- Upper shell of a 39 g quadcopter; guards four propellers, closes the central spine. 200,000 a year.
- Datum: craft's middle at ground level, nose −y. Room: 120 × 120, z below 35.
- Propellers: axes (±31,±31), 37 mm across, z 19.3–23.9.
- Lower frame: seam z 15.8. Sockets for 1.4 mm pins, 3.3 deep, mouths z 21.0: (±46.2,±46.2), (±50,±12.5). 1.4 mm screws rise 3.2 above z 22.4 at (±11.2,0), (±7.6,−48.7); above z 24.0 at (0,46.4).
- Flight board, top z 23.9: hold down at (0,9) round a 1.1 mm peg. Switch (0,2.5), top z 25.8, scatter 0.3. Foam (0,−9), 5 square, press to z 26.0.
- Inner cover: hold at (0,42.4), z 23.5.
- Camera front: 8.3 wide, to z 24.9; its box to z 26.0.
- Battery exit, +y: 17 wide, to z 21.6, upper +x corner cut 1.9.
- Seam openings: lamps y −43, 23.5; leads y ±10.5; the frame's screw columns, 4.8 across and up to z 22.4, y 0.
- Wall hits and metre falls at 0 °C.

The shell has to take crashes in the cold and weigh little, so it is a moulding of polypropylene impact copolymer with 1.0 mm walls and grilles and a 0.9 mm deck. Plain homopolymer turns brittle near 0 °C. At this volume four slides in the mould pay for the side windows, which save about 2.7 g.

Each propeller gets a ring above it of 20.3 mm inner radius, 1.8 mm more than the tips', and nine spokes 0.9 mm wide. With the ring round the hub they cover 12 % of the opening.

Eight pegs, 1.4 × 3 mm, hang from pillars behind the posts and enter the frame's sockets. Five bosses take the screws from below, which keeps the deck free of heads.

The switch is worked by a round tab cut out of the deck. Its pin ends 0.4 mm above the plunger, more than the 0.3 mm scatter, so the switch is never held down. Other posts under the deck hold the flight board and inner cover, and a ring squeezes the foam.

The model, in build123d:

```python
"""Upper cage."""

import math
from functools import cache
from build123d import *

ROTOR = 31.0                                    # each axis lies this far from the middle, in x and in y
SIDES = (1, -1)
CAGE, CAGE_R, CAGE_WALL = 105.4, 15.5, 1.0
RIM_Z, SEAM_Z, EAVE_Z, DECK_Z = 14.5, 15.8, 27.4, 28.8
ROOF, EDGE_R = 1.0, 0.5
DECK_T = 0.9
DRAFT = 1.0
RIB_DRAFT = 0.6
SPINE, SPINE_WALL = 11.2, 1.1                   # half width, and its walls at their root
TOP_RIM = 1.3
RING_R, RING_W, HUB_R, HUB_W = 20.3, 1.1, 3.65, 1.0
SPOKES, SPOKE_W, BAR_W = 9, 0.9, 1.0
SILL_Z, LINTEL, WINDOW_R = 15.7, 1.5, 1.2
CORNER_POST, SIDE_POST_Y, SIDE_POST_W = 44.7, 13.0, 6.2
CORNER_PEG, SIDE_PEG = (46.2, 46.2), (50.0, 12.5)
PILLAR_D, PEG_D, PEG_L = 2.1, 1.4, 3.0
NOSE_NOTCH_W, NOSE_NOTCH_Z = 8.9, 25.6
LEAD_SLOT_Y, LEAD_SLOT_W, LEAD_SLOT_Z = 10.5, 2.8, 22.0
LAMP_NOTCH = (3.5, 2.4)                         # width, height
BUTTON_R, BUTTON_SLOT, BUTTON_NECK, BUTTON_ROOT = 4.1, 0.5, 1.65, -4.8
SYMBOL_R, SYMBOL_W, SYMBOL_DEPTH = 2.2, 0.5, 0.25
BUTTON_PIN_D, BUTTON_PIN_Y = 2.0, 2.5           # the pin stands near the tab's free end, so that the neck bends little
BUTTON_GAP = 0.4                                # over the switch, more than the 0.3 by which the stack under it scatters
BELLY_Z = 10.0
TUB_WALL = 0.8
SOCKET_Z = 21.0
WELL_D = 4.8
WELL_Z = 22.4
WELLS = [(SPINE, 0.0), (-SPINE, 0.0), (7.6, -48.7), (-7.6, -48.7)]
TAIL_WELL, TAIL_WELL_Z = (0.0, 46.4), 24.0
BAY_X = 8.7
BAY_Z = 21.9
BRIDGE_Y = 41.3
BRIDGE_WALL = 0.8
KEY = 1.9
KEY_PLAY = 0.4
KEY_LEAD = 2.5
CRADLE_X = 3.5
RIB = 0.9
PILOT_D = 1.1
BOSS_D = 3.2
LEAD_IN = 0.3
BEZEL_Y = -52.6
LENS_Z = 20.9
CAMERA_L = 3.4
BEZEL_NECK, BEZEL_WALL = 2.1, 0.8               # from its face to its box, and the box's front wall
CAMERA_Y = BEZEL_Y + BEZEL_NECK + BEZEL_WALL    # the front of the module's square body
PCB = 0.8
FLIGHT_Z = 23.1
FLIGHT_PEG = (0.0, 9.0)
FLIGHT_PEG_D = 1.1
BAROMETER = (0.0, -9.0)
PAD = 5.0
PAD_T = 3.0
PAD_SQUEEZE = 0.3
COVER_T = 0.8
COVER_POST, COVER_POST_D = (0.0, 42.4), 1.8     # from the deck; it holds the cover's tail on the bridge
SWITCH_H = 1.9
BLUE_LAMP_Y = -43.0
LAMP_CARRIER = (0.8, 3.8, 2.4)
RED_LAMP_Y = 23.5
LAMP_LIP = 0.8
PACK_W = 17.0
PACK_H = 10.8
FLOOR_Z = BELLY_Z + TUB_WALL
FLIGHT_TOP = FLIGHT_Z + PCB
UNDER_DECK = DECK_Z - DECK_T
BEZEL_BOX = LENS_Z - SEAM_Z                     # half its width and height
DECK_BOSSES = [*[(at, WELL_Z, PILOT_D) for at in WELLS], (TAIL_WELL, TAIL_WELL_Z, PILOT_D), (FLIGHT_PEG, FLIGHT_TOP, FLIGHT_PEG_D + 0.4)]  # place, foot, hole


def level(z):
    return Plane.XY.offset(z)


def lean(height, angle=RIB_DRAFT):
    """How far a face with that draft leans over a height."""
    return abs(height) * math.tan(math.radians(angle))


def roof_z(x):
    """The cage's top: a flat deck, and wings that fall to the sides."""
    return DECK_Z - (DECK_Z - EAVE_Z) * max(abs(x) - SPINE, 0) / (CAGE / 2 - SPINE)


def block(x0, x1, y0, y1, z0, z1, draft=0.0):
    """A block that narrows by its draft from z0 toward z1."""
    with BuildPart() as part:
        with BuildSketch(level(z0)):
            with Locations(((x0 + x1) / 2, (y0 + y1) / 2)):
                Rectangle(abs(x1 - x0), abs(y1 - y0))
        if draft:
            extrude(amount=z1 - z0, taper=draft)
        else:
            extrude(amount=z1 - z0)
    return part.part


def turned(profile, at=(0, 0)):
    """A round body from its corners (radius, height)."""
    with BuildPart() as part:
        with BuildSketch(Plane.XZ):
            Polygon(*profile, align=None)
        revolve(axis=Axis.Z)
    return part.part.translate((*at, 0))


def post(at, d, z0, z1, draft=RIB_DRAFT):
    """A round post or core pin, d across at z0, that narrows toward z1."""
    return turned([(0, z0), (d / 2, z0), (d / 2 - lean(z1 - z0, draft), z1), (0, z1)], at)


def pilot(at, d, mouth, floor, draft=0.0):
    """A hole with a lead-in, d across at half its depth."""
    step, taper = math.copysign(LEAD_IN, floor - mouth), lean(floor - mouth, draft) / 2
    return turned([(0, mouth), (d / 2 + LEAD_IN * 0.6, mouth), (d / 2 + taper, mouth + step), (d / 2 - taper, floor), (0, floor)], at)


def peg(at, d, root, tip):
    """A peg with a chamfered tip."""
    step = math.copysign(LEAD_IN, tip - root)
    return turned([(0, root), (d / 2, root), (d / 2, tip - step), (d / 2 - LEAD_IN * 0.6, tip), (0, tip)], at)


def key_corner(x, z, legs):
    """The outline (x, z) that takes the corner at x, z off at 45 degrees, legs long on both its sides."""
    return [(x - legs - 1, z + 1), (x + 1, z - legs - 1), (x + 1, z + 1)]


def bay_key():
    """The rib in the upper left corner of the bay's mouth: the pack passes it only nose first and right way up. It is square outside and tapers off inside."""
    with BuildPart() as rib:
        for y, legs in ((BRIDGE_Y, KEY - 2.5 * KEY_PLAY), (BRIDGE_Y + KEY_LEAD, KEY - KEY_PLAY), (CAGE, KEY - KEY_PLAY)):
            with BuildSketch(Plane.XZ.offset(-y)):
                Polygon(*key_corner(PACK_W / 2, FLOOR_Z + PACK_H, legs), align=None)
        loft(ruled=True)
    return rib.part


def four(shape):
    """A feature of the rear left quarter, and its mirror images in the other three."""
    pair = [shape, shape.mirror(Plane.YZ)]
    return pair + [half.mirror(Plane.XZ) for half in pair]


def cage_body(wall, roof):
    """The cage's outer body, or the room under a wall and a roof of these thicknesses."""
    with BuildPart() as part:
        with BuildSketch(level(RIM_Z)):
            RectangleRounded(CAGE - 2 * wall, CAGE - 2 * wall, CAGE_R - wall)
        extrude(amount=DECK_Z - RIM_Z + 1, taper=RIB_DRAFT)
        with BuildSketch(Plane.XZ):
            Polygon((-CAGE, 0), (CAGE, 0), *[(x, roof_z(x) - roof) for x in (CAGE, SPINE, -SPINE, -CAGE)], align=None)
        extrude(amount=CAGE, both=True, mode=Mode.INTERSECT)
    return part.part


def bar(a, b, width):
    """A straight bar in plan."""
    way = Vector(b) - Vector(a)
    with BuildSketch() as sketch:
        with Locations((Vector(a) + Vector(b)) / 2):
            Rectangle(way.length, width, rotation=math.degrees(math.atan2(way.Y, way.X)))
    return sketch.sketch


def grille_openings():
    """The openings of the left wing: two spoked grilles and the diamond between them."""
    edge, waist = CAGE / 2 - TOP_RIM, ROTOR - RING_R - RING_W / 2
    with BuildSketch() as bars:
        for side in SIDES:
            with Locations((ROTOR, side * ROTOR)):
                Circle(RING_R + RING_W)
                Circle(RING_R, mode=Mode.SUBTRACT)
                with PolarLocations(RING_R / 2 + RING_W / 4, SPOKES, start_angle=-90 * side):
                    Rectangle(RING_R + RING_W / 2, SPOKE_W)
                Circle(HUB_R + HUB_W)
                Circle(HUB_R, mode=Mode.SUBTRACT)
            for x in (SPINE, edge):
                add(bar((x, 0), (ROTOR, side * waist), SPOKE_W))
            with Locations((SIDE_PEG[0] + PILLAR_D / 2, side * SIDE_PEG[1])):
                SlotOverall(2 * PILLAR_D + 0.2, PILLAR_D + 0.2)
        add(bar((SPINE, 0), (edge, 0), SPOKE_W))
        add(bar((ROTOR, -waist), (ROTOR, waist), BAR_W))
    with BuildSketch() as openings:
        with Locations(((SPINE + edge) / 2, 0)):
            Rectangle(edge - SPINE, 2 * edge)
        with Locations(*[(ROTOR + edge / 2, side * (ROTOR + edge / 2)) for side in SIDES]):
            Rectangle(edge, edge, mode=Mode.SUBTRACT)       # the corners are solid plates
        with Locations(*[(ROTOR, side * ROTOR) for side in SIDES]):
            Circle(RING_R + RING_W / 2)
        add(bars.sketch, mode=Mode.SUBTRACT)
    return [face for face in openings.faces() if face.area > 4]


def window_plugs(side_wall):
    """The windows of the left wall, or else of the rear wall, drawn out square to it."""
    if side_wall:
        near, far, top = SIDE_POST_Y - SIDE_POST_W / 2, SIDE_POST_Y + SIDE_POST_W / 2, lambda u: EAVE_Z - LINTEL
        spans, plane = [(-CORNER_POST, -far), (-near, near), (far, CORNER_POST)], Plane.YZ.offset(CORNER_POST + 2)
    else:
        near, top = SPINE + 0.3, lambda u: roof_z(u) - LINTEL - 0.2
        spans, plane = [(-CORNER_POST, -near), (near, CORNER_POST)], Plane((0, CORNER_POST + 2, 0), (-1, 0, 0), (0, 1, 0))
    with BuildPart() as part:
        with BuildSketch(plane) as windows:
            for a, b in spans:
                Polygon((a, SILL_Z), (b, SILL_Z), (b, top(b)), (a, top(a)), align=None)
            fillet(windows.vertices(), WINDOW_R)
        extrude(amount=CAGE / 3)
    return part.part


def spine_wall():
    """The left wall of the spine, which curves round both propellers."""
    with BuildPart() as part:
        with BuildSketch(level(UNDER_DECK)):
            with Locations(*[(ROTOR, side * ROTOR) for side in SIDES]):
                Circle(RING_R + SPINE_WALL)
            with Locations((SPINE - SPINE_WALL / 2, 0)):
                Rectangle(SPINE_WALL, CAGE - CAGE_WALL)
            Rectangle(2 * SPINE, CAGE, mode=Mode.INTERSECT)
            with Locations(*[(ROTOR, side * ROTOR) for side in SIDES]):
                Circle(RING_R, mode=Mode.SUBTRACT)
        extrude(amount=SEAM_Z - UNDER_DECK, taper=RIB_DRAFT)
        notches = [(0, WELL_D + 0.4, WELL_Z), *[(side * LEAD_SLOT_Y, LEAD_SLOT_W, LEAD_SLOT_Z) for side in SIDES],
                   (BLUE_LAMP_Y, LAMP_NOTCH[0], SEAM_Z + LAMP_NOTCH[1]), (RED_LAMP_Y, LAMP_CARRIER[1] + 2 * (LAMP_LIP + LEAD_IN), SEAM_Z + LAMP_CARRIER[2] + 0.2)]
        for y, width, top in notches:
            add(block(BAY_X - 1, SPINE + 2, y - width / 2, y + width / 2, SEAM_Z, top, DRAFT), mode=Mode.SUBTRACT)
    return part.part


def end_notches():
    """The openings for the camera and, for the battery pack."""
    return [block(-NOSE_NOTCH_W / 2, NOSE_NOTCH_W / 2, -CAGE / 2 - 2, -CAGE / 2 + 3, RIM_Z, NOSE_NOTCH_Z, RIB_DRAFT),
            block(-BAY_X - 0.2, BAY_X + 0.2, CAGE / 2 - 3, CAGE / 2 + 2, RIM_Z, BAY_Z + 0.1, RIB_DRAFT) - bay_key()]


def button_slot():
    """The slot that frees the button as a tab of the deck."""
    shoulder = -math.sqrt(BUTTON_R ** 2 - BUTTON_NECK ** 2)
    with BuildSketch() as sketch:
        Circle(BUTTON_R + BUTTON_SLOT / 2)
        Circle(BUTTON_R - BUTTON_SLOT / 2, mode=Mode.SUBTRACT)
        with Locations((0, -BUTTON_R)):
            Rectangle(2 * BUTTON_NECK, BUTTON_R, mode=Mode.SUBTRACT)
        with Locations(*[(side * BUTTON_NECK, (shoulder + BUTTON_ROOT) / 2) for side in SIDES]):
            SlotCenterToCenter(shoulder - BUTTON_ROOT, BUTTON_SLOT, rotation=90)
    return sketch.sketch


def deck_room():
    """The deck is thinner than the grilles."""
    half = SPINE - SPINE_WALL + 0.25
    return cage_body(CAGE_WALL, DECK_T) & block(-half, half, -CAGE, CAGE, EAVE_Z, DECK_Z)


def boss_holes():
    return [pilot(at, hole, foot, UNDER_DECK, RIB_DRAFT) for at, foot, hole in DECK_BOSSES]


def pillar(at, outward):
    """A pillar behind a post of the cage, tied to it by a web, and ending in a peg."""
    top = roof_z(at[0]) - ROOF / 2
    with BuildPart() as part:
        add(post(at, PILLAR_D, top, SOCKET_Z))
        web = block(0, PILLAR_D + 0.15, -0.5, 0.5, top, SOCKET_Z, RIB_DRAFT)
        add(web.rotate(Axis.Z, outward).translate((*at, 0)))
        add(peg(at, PEG_D, SOCKET_Z, SOCKET_Z - PEG_L))
    return part.part


@cache
def make_upper_cage():
    with BuildPart() as cage:
        add(cage_body(0, 0))
        fillet([e for e in cage.edges() if e.bounding_box().min.Z > EAVE_Z - 0.1 and max(abs(e.center().X), abs(e.center().Y)) > ROTOR], EDGE_R)
        for side_wall in (True, False):
            plugs = window_plugs(side_wall)
            add([plugs, plugs.rotate(Axis.Z, 180)], mode=Mode.SUBTRACT)
        add([cage_body(CAGE_WALL, ROOF), deck_room(), *end_notches()], mode=Mode.SUBTRACT)

        # Grilles
        with BuildSketch(level(EAVE_Z - ROOF - 0.2)):
            add(grille_openings())
            mirror(about=Plane.YZ)
        extrude(amount=DECK_Z, mode=Mode.SUBTRACT)

        # Spine walls, and the eight pegs that enter the lower frame
        wall = spine_wall()
        add([wall, wall.mirror(Plane.YZ), *four(pillar(CORNER_PEG, 45)), *four(pillar(SIDE_PEG, 0))])

        # Power button with its moulded symbol
        with BuildSketch(level(DECK_Z)):
            add(button_slot())
        extrude(amount=-DECK_T, mode=Mode.SUBTRACT)
        with BuildSketch(level(DECK_Z)):
            SlotArc(Edge.make_circle(SYMBOL_R, start_angle=-45, end_angle=225), SYMBOL_W)
            with Locations((0, -SYMBOL_R / 2)):
                SlotOverall(1.6 * SYMBOL_R, SYMBOL_W, rotation=90)
        extrude(amount=-SYMBOL_DEPTH, mode=Mode.SUBTRACT)
        add(post((0, BUTTON_PIN_Y), BUTTON_PIN_D, UNDER_DECK, FLIGHT_TOP + SWITCH_H + BUTTON_GAP, DRAFT))

        # Screw bosses, and the boss and post that hold the flight board and the inner cover down
        add([*[post(at, BOSS_D, UNDER_DECK, foot) for at, foot, hole in DECK_BOSSES], post(COVER_POST, COVER_POST_D, UNDER_DECK, BAY_Z + BRIDGE_WALL + COVER_T)])
        add(boss_holes(), mode=Mode.SUBTRACT)

        # A ring that squeezes the rim of the barometer's pad
        squeezed = FLIGHT_TOP + PAD_T * (1 - PAD_SQUEEZE)
        add(turned([(PAD / 2 - RIB, UNDER_DECK), (PAD / 2 + 0.3, UNDER_DECK), (PAD / 2 + 0.2, squeezed), (PAD / 2 - RIB + 0.1, squeezed)], BAROMETER))

        # Two ribs over the bezel's box, so that no crash lifts it out of its cradle
        add([block(side * CRADLE_X, side * (CRADLE_X + RIB), (CAGE_WALL - CAGE) / 2, CAMERA_Y + CAMERA_L, UNDER_DECK, LENS_Z + BEZEL_BOX + 0.2, DRAFT) for side in SIDES])
    return cage.part


result = make_upper_cage()
```
